Two side passages for mice meet a main corridor at a T, and this junction needs its roof. Staff look down through it.

Origin: the middle of the crossing, with x along the main corridor. The walls are 3 mm clear PVC, level on top. Their outer faces are:
- back wall at x = −18, from y = −23 to 23;
- short front walls at x = 18, from y = ±18 to ±23;
- corridor walls at y = ±18, from x = 15 to 42.

Three sliding doors close the ends. Their near faces stand at y = ±23.5 and x = 42.5, and when shut they rise 3 mm above the walls' tops. Nothing may rub on them.

The junction comes off for washing at 50 °C and is wiped with ethanol. A mouse can push up with 2 N. Plan on 30 a year.

One T-shaped plate covers the junction without a seam over the animal. It follows the walls' outer faces: a crosspiece of 36 x 46 mm with a stem 36 mm wide and 24 mm long. All three open ends stop 0.5 mm short of the doors.

The thickness is 3 mm, so the top of a shut door comes level with the roof and its upper edge is covered. A mouse can't get its teeth over it.

Clear PVC matches the walls, takes the same solvent cement and does not craze in ethanol as acrylic would. The cement runs along every wall top, on a 3 mm wide seat, which is ample for a 2 N push.

The stepped outline can't be sawn in straight cuts, so the plate is routed from sheet. The cutter leaves its own radius in the two inner corners. That bit of material lies outside the walls and touches nothing.

The model, in CadQuery:

```python
"""Junction roof, with its underside on z = 0. Here x counts from the middle of the weighing tube, the 150 mm of corridor beyond the stem's door, so the middle of the crossing lies at x = -122, y = 0."""

import cadquery as cq

BORE, WALL = 30, 3
TUBE = BORE + 2 * WALL
SCALE_TUBE = 150
DOOR_GAP = 4
SCALE_GAP = DOOR_GAP + 1  # the weighing tube stands 1.5 clear of its two leaves
CROSS_X = -122
CROSS_FRONT, CROSS_BACK = CROSS_X + TUBE / 2, CROSS_X - TUBE / 2
JUNCTION_HALF = 23
JUNCTION_END = -SCALE_TUBE / 2 - SCALE_GAP

corners = [
    (CROSS_BACK, JUNCTION_HALF),
    (CROSS_FRONT, JUNCTION_HALF),
    (CROSS_FRONT, TUBE / 2),
    (JUNCTION_END, TUBE / 2),
    (JUNCTION_END, -TUBE / 2),
    (CROSS_FRONT, -TUBE / 2),
    (CROSS_FRONT, -JUNCTION_HALF),
    (CROSS_BACK, -JUNCTION_HALF),
]
thickness = WALL

result = cq.Workplane("XY").polyline(corners).close().extrude(thickness)
```
